Two pawls keep the breaker's camshaft from running back while its spring is being charged. They share one pivot, which is yours to design.

Heights are from the outer face of the 3 mm plate that carries it. The plate has a 4.5 mm hole there, countersunk on its far side. The pawls are 3 mm thick with 5.1 mm bores, and lie at 11.9 to 14.9 and 16 to 19 mm, with a loose 1 mm washer between them. Both must swing freely and stay on.

Either pawl may hold the full torque, an estimated 7.5 N m at a tooth radius of 19 mm: 7,500 / 19 = 395 N across the pivot.

Two things sweep past. The handle's web comes within 5.5 mm of the pivot's axis at heights of 9.3 to 11 mm, and a pin head crosses over it at 21.1 mm. Greased, indoors; 2,000 a year.

The pawls sit well off the plate, so the stud is a thick pillar with a thin pin on top. The pillar is 9 mm in diameter and 11.8 mm high, which clears the handle's web by 1 mm. Its shoulder carries the lower pawl.

The pin is 5 mm, 0.1 mm under the pawls' bores. With the upper pawl loaded, 395 N acts 5.7 mm above the shoulder: 395 x 5.7 / 12.3 = 183 MPa, which C45 bears without hardening. A groove 4 mm in diameter, just above the upper pawl, takes a retaining clip. It lies outside the load, so it doesn't weaken the pivot. The stud ends at 20.8 mm, 0.3 mm below the passing pin head.

An M4 thread, 8.9 mm deep in the foot, takes a countersunk screw through the plate. The stud is turned from bar and blackened.

The model, in build123d:

```python
"""Pawl stud."""

from build123d import *

def spaced(count, pitch, middle=0):
    return [middle + (k - (count - 1) / 2) * pitch for k in range(count)]


ORIGIN = (0, 0)
SHEET = 3  # steel plates, and their inner bend radius
POLE_PITCH = 70
POLES = spaced(4, POLE_PITCH)
MID = POLES[2]  # middle of fascia, beam and mechanism
FRAME_GAP = 64
FRAME_X = (MID - FRAME_GAP / 2 - SHEET, MID + FRAME_GAP / 2 + SHEET)  # outer faces
PAWL_T = 3
HOLDING_PAWL_X, SHORT_PAWL_X = 86, 81.9
Y = Plane.XZ
Z = Plane.XY


def outline(*corners):
    """A polygon; a third number rounds that corner."""
    points = [c[:2] for c in corners]
    if sum(a[0] * b[1] - a[1] * b[0] for a, b in zip(points, points[1:] + points[:1])) < 0:
        points.reverse()
    with BuildSketch() as sketch:
        Polygon(*points, align=None)
        for u, v, r in (c for c in corners if len(c) > 2 and c[2]):
            fillet(sketch.vertices().sort_by_distance((u, v, 0))[0], r)
    return sketch.sketch


def discs(d, *centres):
    with BuildSketch() as sketch:
        with Locations(*(centres or [ORIGIN])):
            Circle(d / 2)
    return sketch.sketch


def pad(plane, start, end, *sketches, draft=0, edge=0, mode=Mode.ADD):
    """Extrudes sketches from one coordinate to another; with draft they narrow toward the end, and edge rounds the rim there."""
    if plane is Y:
        start, end = -start, -end
    faces = [f if f.normal_at().Z > 0 else -f for sketch in sketches for f in sketch.faces()]
    with BuildPart(mode=Mode.PRIVATE):
        solids = [extrude(f, abs(end - start), taper=draft, mode=Mode.PRIVATE).solid() for f in faces]
    if edge:
        solids = [s.fillet(edge, s.faces().sort_by(Axis.Z)[-1].edges()) for s in solids]
    add([plane.offset(start) * (s if end > start else s.mirror(Plane.XY)) for s in solids], mode=mode)


def cut(plane, start, end, *sketches, draft=0, edge=0):
    pad(plane, start, end, *sketches, draft=draft, edge=edge, mode=Mode.SUBTRACT)


def lathe(*corners, mode=Mode.ADD):
    """Revolves a profile of (radius, z) about z."""
    add(revolve(Plane.XZ * outline(*corners), Axis.Z, mode=Mode.PRIVATE), mode=mode)


def shaft(start, *steps, edge=0.4):
    """Turns a stepped shaft along z, each step (diameter, up to z), with chamfered ends."""
    corners, z = [(0, start), (steps[0][0] / 2 - edge, start)], start + edge
    for d, end in steps:
        corners += [(d / 2, z), (d / 2, end)]
        z = end
    r = corners.pop()[0]
    lathe(*corners, (r, z - edge), (r - edge, z), (0, z))


reach = SHORT_PAWL_X - FRAME_X[1]
length = HOLDING_PAWL_X + PAWL_T - SHORT_PAWL_X

with BuildPart() as part:
    shaft(0, (9, reach - 0.1), (5, reach + length + 0.1), (4, reach + length + 0.85), (5, reach + length + 1.8), edge=0.3)
    cut(Z, 0, min(10, reach - 3), discs(4))

result = part.part
```
